A gear room in the side of a robot's wrist is open to one face and needs a lid that keeps grease in and plastic dust out. With the first gear's axis as origin and x toward the tool, the face is a 52 mm radius round the origin that runs on to x = 108 at a half width of up to 55 mm, with M4 threads at (-44, 0), (-10, ±43), (45, -42) and (80, ±40). Turning screw heads at (0, 0) and (72, 0) come within 1 mm of the face, and the gears' rims within 3 mm; the lid must also take an M6 grease nipple over the gears and a hose guide with two M5 screws 64 mm apart, for 1,500 robots a year.

With screw heads turning 1 mm away, the inside has to be flat: no ribs, no pressed dish. So the lid is one plain plate, laser cut from 6061-T6 and then drilled and tapped in a jig.

The threads set the thickness. At 6.35 mm the plate gives the M5 screws of the hose guide nearly eight turns, and takes the whole of the nipple's short thread, without nuts or welded bosses inside the gear room. A thin sheet would need one or the other.

The nipple's thread is at (36, -18), over the gear room. The guide's pair is centred on (44, 8) and turned 20°, which puts both screws well to the side of the turning heads. They do come through over the gears' rims, 3 mm from the face, so their length matters: under the guide's 1.9 mm foot, M5 x 10 screws stand 1.75 mm out of the plate and clear the gears by 1.25 mm, but M5 x 12 would strike them. The outline is 155 x 102 mm with one end rounded at 50 mm, so it stays just inside the edge of the face. Six 4.5 mm holes match the M4 threads. Flange sealant between plate and face keeps the grease in, and so does thread locker on the guide's screws, whose holes go right through.

CAD program (CadQuery, mm):

```python
"""Cheek cover. z = 0 is its outside; the face of the gear room lies against it at z = 6.35."""

import cadquery as cq

CLEAR = {4: 4.5}
THICK = 6.35
BRIDGE_SPAN = 64  # between the two M5 screws of the hose guide
CHEEK_COVER_BOLTS = [(-44, 0), (-10, -43), (45, -42), (80, -40), (80, 40), (-10, 43)]
CHEEK_NIPPLE = (36, -18)
CHEEK_BRIDGE = (44, 8)

result = (
    cq.Workplane("XY", origin=(-51, -51, 0))
    .box(155, 102, THICK, centered=False)
    .edges("|Z").edges("<X").fillet(50)
    .edges("|Z").edges(">X").fillet(6)
    .faces(">Z").workplane(origin=(0, 0, 0))
    .pushPoints(CHEEK_COVER_BOLTS).hole(CLEAR[4])
    .pushPoints([CHEEK_NIPPLE]).hole(6)
    .center(*CHEEK_BRIDGE).polarArray(BRIDGE_SPAN / 2, 20, 360, 2).hole(5)
)
```
